To tension the belt in a wafer transfer arm's forearm, a 16 mm roller on a 5 mm pressed pin must move between 22 and 26 mm from the link's centre line, and this part carries the pin; each arm has two, so 400 a year. The forearm offers a channel 20 mm wide and 3 mm deep, from 13.5 to 37 mm off the centre line, with ledges beside it and one M3 thread on each, 14 mm to either side of the roller's axis and 28.5 mm off the centre line. Above the channel's floor, the roller's lower face turns at 3.5 mm, the belt passes on the roller's inner side from 4.55 mm up, and an M3 jack screw pushes inward at 3.3 mm. The belt presses with about 15 N.

The slider must move straight, lock, and stay under a low roller. It is milled from 6061-T6, from the underside first, then turned over, faced and milled down round the roller and under the belt.

A tongue 19.9 mm wide and 2.9 mm high runs in the channel with 0.1 mm of play. Above it, ears 36 mm across and 2 mm thick rest on the ledges. Each has a slot 3.4 mm wide with 4 mm of travel, which gives the roller its range from 22 to 26 mm. The tongue is 0.1 mm lower than the channel is deep: at the full 3 mm it could touch bottom first within tolerance, and the screws would then bend the ears. The gap allows for 0.05 mm of error in each, which milling holds.

The top stands 5 mm above the channel's floor, more than roller and belt allow. So the slider is cut down to 2.8 mm above that floor in a round well of 8.7 mm radius and everywhere under the belt. The roller then turns 0.7 mm clear of the well's floor and wall. The pin's 5 mm hole goes through this 2.7 mm deck, a short press, but enough for 15 N.

The back face, 10.5 mm behind the pin, takes the jack screw. At the outer setting it stands 36.5 mm from the centre line, just inside the channel.

The model, in CadQuery:

```python
"""Forearm idler slider. The origin is on the pin's axis, at the channel's floor; +y points away from the link's centre line."""

import cadquery as cq

CLEARANCE = {2.5: 2.9, 3: 3.4, 4: 4.5, 5: 5.5}
FORE_IDLER_BEARING = (5, 11, 5, 6.8, 9)  # 685 ZZ
FORE_IDLER = dict(x=189, roller_d=16, roller_h=8.3, lip=1.8, collar=2.2, bearings=1, bearing=FORE_IDLER_BEARING, pin_screw=3, pin_thread=0,
                  half=18, front=5, ear_front=1.5, back=10.5, corner=3, h=5, deck=2.8, ear=3, tongue=20, channel_y=13.5,
                  screw=3, screw_x=14, screw_y=28.5, setting=(22, 26), jack=3, jack_l=8, jack_z=3.3)
ROLLER_GAP = 0.7  # round a roller that stands in its slider
TONGUE_PLAY = 0.1
TONGUE_GAP = 0.1  # between the tongue and the channel's floor, so that the ears seat first


def slider_tongue(idler):
    return (
        cq.Workplane("XY", origin=(0, -idler["front"], TONGUE_GAP))
        .box(idler["tongue"] - TONGUE_PLAY, idler["back"] + idler["front"], idler["h"] - TONGUE_GAP, centered=(True, False, False))
        .edges("|Z")
        .fillet(idler["corner"])
    )


def slider_ears(idler):
    return (
        cq.Workplane("XY", origin=(0, -idler["ear_front"], idler["ear"]))
        .box(2 * idler["half"], idler["back"] + idler["ear_front"], idler["h"] - idler["ear"], centered=(True, False, False))
        .edges("|Z")
        .fillet(idler["corner"])
    )


def slider_well(idler):
    """Where a slider is cut down to its deck: round the roller, and under the belt."""
    return (
        cq.Workplane("XY", origin=(0, 0, idler["deck"]))
        .circle(idler["roller_d"] / 2 + ROLLER_GAP)
        .extrude(idler["h"])
        .moveTo(0, -idler["ear_front"] - idler["roller_d"] / 2)
        .rect(2 * idler["half"], idler["roller_d"])
        .extrude(idler["h"])
    )


def slider_slots(idler):
    near, far = idler["setting"]
    y = idler["screw_y"] - (near + far) / 2
    width = CLEARANCE[idler["screw"]]
    return (
        cq.Workplane("XY")
        .pushPoints([(-idler["screw_x"], y), (idler["screw_x"], y)])
        .slot2D(far - near + width, width, 90)
        .extrude(idler["h"])
    )


idler = FORE_IDLER

plate = (
    slider_tongue(idler)
    .union(slider_ears(idler))
    .cut(slider_well(idler))
    .cut(slider_slots(idler))
    .cut(cq.Workplane("XY").circle(idler["bearing"][0] / 2).extrude(idler["h"]))
)

result = plate
```
